- Job: join the two hub plates of a cargo drone at one of the hub's four corners, and carry one end of a cross beam. The corners are mirror images; one part should serve all.
- Datum: x along the hub from its centre, y up from the lower plate. The plates' inner faces are 46 mm apart.
- Plates: 1.5 mm thick, with 3.4 mm holes for M3 × 8 screws at x = 29.5, 66, 130 and 186.5, in a line 3 mm outward of the cross beam's end.
- Cross beam: its end meets the web's inner face at x = 77, with M3 threads at y = 11 and 35.
- Canopy post: 12 × 8 mm with fully rounded ends, long side along x, passes through at x = 156, y = 13. Its flange lies flat on the inner face.
- Load: 0.75 kN, vertical, from the cross beam when the parachute opens.
- Room: x = 24 to 200, and 9 mm thick.
- Outdoors, −20 to 50 °C; 200 a year.

The plates' screws need threads in the web's edges, and that sets the thickness: 6 mm leaves 1.5 mm of metal on each side of an M3. Elsewhere so much metal is only weight. I mill the web from 7075 plate and pocket it from outside to a 1.2 mm skin, leaving 2 mm rims, 7 mm end posts and a boss at each middle screw. The skin is on the inner side, so the cross beam and the post's flange meet a flat face.

Each beam screw passes 375 N to the skin: over 3 × 1.2 mm that is 104 MPa, which 7075 bears easily. Pocket corners have a 3.2 mm radius for a 6 mm cutter.

To serve mirrored corners, the web can be turned upside down. It therefore has two post slots, at 13 mm from either long edge, and all its screw holes are symmetrical. Two round windows, 24 and 32 mm, go through the skin.

The model, in FreeCAD:

```python
"""Side web. Screwed to both plates and to a cross web, it closes the hub to a box. It lies flat here, x along the hub, and fits either way up."""

import math

import FreeCAD as App
import Part
from FreeCAD import Vector

ARM_Z = 550
CLEAR_M3 = 3.4
WEB_T = 6
WEB_SKIN = 1.2
WEB_RIM = 2
WEB_POST = 7
WEB_CORNER = 3.2
WEB_THREAD = 7.5
WEB_SPAN, WEB_BOSSES, WEB_WINDOWS = (26, 190), (66, 130), [(48, 24), (103, 32)]
CROSS_Y = 77
CROSS_END_PITCH = 24
POST_Y = 156
POST = (12, 8)
CANOPY_SCREW_Z = 538
PIVOT_Z = -19
KNUCKLE_R = 6
BLOCK_TOP = 21
BLOCK_BOTTOM = PIVOT_Z - KNUCKLE_R
FLOOR_Z = ARM_Z + BLOCK_BOTTOM  # top of the floor plate, rim of the canopy
TOP_Z = ARM_Z + BLOCK_TOP  # underside of the top plate
HUB_H = TOP_Z - FLOOR_Z
WEB_SCREWS = (WEB_SPAN[0] + WEB_POST / 2, *WEB_BOSSES, WEB_SPAN[1] - WEB_POST / 2)
CROSS_END_Z = [(HUB_H + s * CROSS_END_PITCH) / 2 for s in (-1, 1)]
ALONG_Y = Vector(0, 1, 0)


def line(a, b):
    return Part.LineSegment(a, b).toShape()


def arc(a, b, c):
    return Part.Arc(a, b, c).toShape()


def slot(x, y, length, width):
    """A slot along x, by its overall size."""
    r = width / 2
    h = length / 2 - r
    return Part.Face(Part.Wire([
        line(Vector(x - h, y - r, 0), Vector(x + h, y - r, 0)),
        arc(Vector(x + h, y - r, 0), Vector(x + h + r, y, 0), Vector(x + h, y + r, 0)),
        line(Vector(x + h, y + r, 0), Vector(x - h, y + r, 0)),
        arc(Vector(x - h, y + r, 0), Vector(x - h - r, y, 0), Vector(x - h, y - r, 0)),
    ]))


def web_pocket(start, end, bosses):
    """Leaves a web its rims, and on them a boss for each screw."""
    boss_r = WEB_T / 2
    boss_y = WEB_POST - boss_r
    low = WEB_RIM + WEB_CORNER
    # the corners are rounded for the cutter, which touches the rim and the round end of the boss
    reach = math.sqrt((boss_r + WEB_CORNER) ** 2 - (low - boss_y) ** 2)
    inset = WEB_CORNER * (1 - math.sqrt(0.5))

    last = Vector(start + WEB_CORNER, WEB_RIM, 0)
    side = [arc(Vector(start, low, 0), Vector(start + inset, WEB_RIM + inset, 0), last)]
    for x in bosses:
        boss = Vector(x, boss_y, 0)
        feet, mids, touches = [], [], []
        for s in (-1, 1):
            centre = Vector(x + s * reach, low, 0)
            foot = Vector(centre.x, WEB_RIM, 0)
            touch = boss + (centre - boss) * (boss_r / (boss_r + WEB_CORNER))
            middle = (foot - centre) + (touch - centre)
            feet.append(foot)
            mids.append(centre + middle * (WEB_CORNER / middle.Length))
            touches.append(touch)
        side += [
            line(last, feet[0]),
            arc(feet[0], mids[0], touches[0]),
            arc(touches[0], Vector(x, WEB_POST, 0), touches[1]),
            arc(touches[1], mids[1], feet[1]),
        ]
        last = feet[1]
    corner = Vector(end - WEB_CORNER, WEB_RIM, 0)
    side += [
        line(last, corner),
        arc(corner, Vector(end - inset, WEB_RIM + inset, 0), Vector(end, low, 0)),
    ]

    other_side = [e.mirror(Vector(0, HUB_H / 2, 0), ALONG_Y) for e in reversed(side)]
    return Part.Face(Part.Wire([
        *side,
        line(Vector(end, low, 0), Vector(end, HUB_H - low, 0)),
        *other_side,
        line(Vector(start, HUB_H - low, 0), Vector(start, low, 0)),
    ]))


def web_threads(places):
    """M3 in both long edges of a web."""
    return [
        Part.makeCylinder(1.5, 2 * WEB_THREAD, Vector(x, y - WEB_THREAD, WEB_T / 2), ALONG_Y)
        for x in places for y in (0, HUB_H)
    ]


def smaller(size, by):
    return size[0] - 2 * by, size[1] - 2 * by


web = Part.makeBox(WEB_SPAN[1] - WEB_SPAN[0], HUB_H, WEB_T, Vector(WEB_SPAN[0], 0, 0))

for x, d in WEB_WINDOWS:
    web = web.cut(Part.makeCylinder(d / 2, WEB_T, Vector(x, HUB_H / 2, 0)))
for y in CROSS_END_Z:
    web = web.cut(Part.makeCylinder(CLEAR_M3 / 2, WEB_T, Vector(CROSS_Y, y, 0)))
for y in (CANOPY_SCREW_Z - FLOOR_Z, TOP_Z - CANOPY_SCREW_Z):
    web = web.cut(slot(POST_Y, y, *smaller(POST, -0.15)).extrude(Vector(0, 0, WEB_T)))

pocket = web_pocket(WEB_SPAN[0] + WEB_POST, WEB_SPAN[1] - WEB_POST, WEB_BOSSES)
web = web.cut(pocket.translated(Vector(0, 0, WEB_SKIN)).extrude(Vector(0, 0, WEB_T)))

for thread in web_threads(WEB_SCREWS):
    web = web.cut(thread)

result = web.removeSplitter()
Part.show(result)
```
